Two folding blades have to be carried on a drone's motor. The motor offers a flat seat with a 4 mm pilot, 5 mm high, and two tapped M3 holes 12 mm apart. Each blade turns on an upright steel pin of 6 mm, 19 mm from the motor's axis, in line with the M3 holes. The pin's lower end is 6.03 mm thick, for a press fit.

A blade's root is 17 mm wide and 6.2 mm thick, rounded about its pin, with 1 mm of washers below it and 0.5 mm above. Half of that 1 mm is a wave washer, 1.2 mm high when free, which 40 N presses down to 0.5 mm. A 2 mm cap plate closes the top over both pins. Blades must fold at least 90° either way by hand. At 3,600 rpm each pulls outward with about 360 N, and the pair lifts 27 N. Weight matters, and we build 400 a year.

The yoke has to hold two pins upright and set the cap at the right height, so it is one bar with a raised block in the middle. I mill it from 7075-T6.

The bar is 14 mm wide, 52 mm long and 4 mm thick. Beside a pin's bore 8 x 4 = 32 mm² is left. If the cap took nothing, 360 N acting 6.1 mm above the bar's middle would pull and bend it to about 115 MPa, well below this alloy's yield. The pins are pressed into 6 mm bores, chamfered underneath.

The block stands 11.7 mm high: 4 for the bar, 6.2 for the root and 1.5 for the washers. The cap can then be screwed down hard without pinching the blades, as the wave washer takes up small errors in the stack. It is 20 mm long, which leaves 0.5 mm to the rounded roots, and its corners stop a folding blade at 94°. A 5 mm gap parts it into two posts, each with a 3.2 mm hole for a screw that runs through cap and yoke into the motor.

CAD program (CadQuery, mm):

```python
"""Propeller yoke. Two steel pins are pressed up through it, and the cap is screwed down hard on pins and block."""

import cadquery as cq

PROP_PILOT = 4
PROP_SCREWS = 12
YOKE_W = 14
YOKE_T = 4
YOKE_BLOCK = 20
YOKE_GAP = 5
PIVOT_R = 19
ROOT_T = 6.2
PIVOT_BORE = 6
THRUST_T, WAVE_T = 0.5, 0.5
ROOT_Z = YOKE_T + WAVE_T + THRUST_T
YOKE_H = ROOT_Z + ROOT_T + THRUST_T
UP = (True, True, False)

block = cq.Workplane("XY").box(YOKE_BLOCK, YOKE_W, YOKE_H, centered=UP)
# parts the block into two posts
gap = cq.Workplane("XY", origin=(0, 0, YOKE_T)).box(YOKE_GAP, YOKE_W, YOKE_H, centered=UP)

yoke = (
    cq.Workplane("XY")
    .slot2D(2 * PIVOT_R + YOKE_W, YOKE_W)
    .extrude(YOKE_T)
    .union(block)
    .cut(gap)
    .faces("<Z")
    .workplane(origin=(0, 0, 0))
    .cskHole(PROP_PILOT, PROP_PILOT + 0.6, 90)
    .rarray(PROP_SCREWS, 1, 2, 1)
    .hole(3.2)
    .rarray(2 * PIVOT_R, 1, 2, 1)
    .cskHole(PIVOT_BORE, PIVOT_BORE + 0.6, 90)
)

result = yoke
```
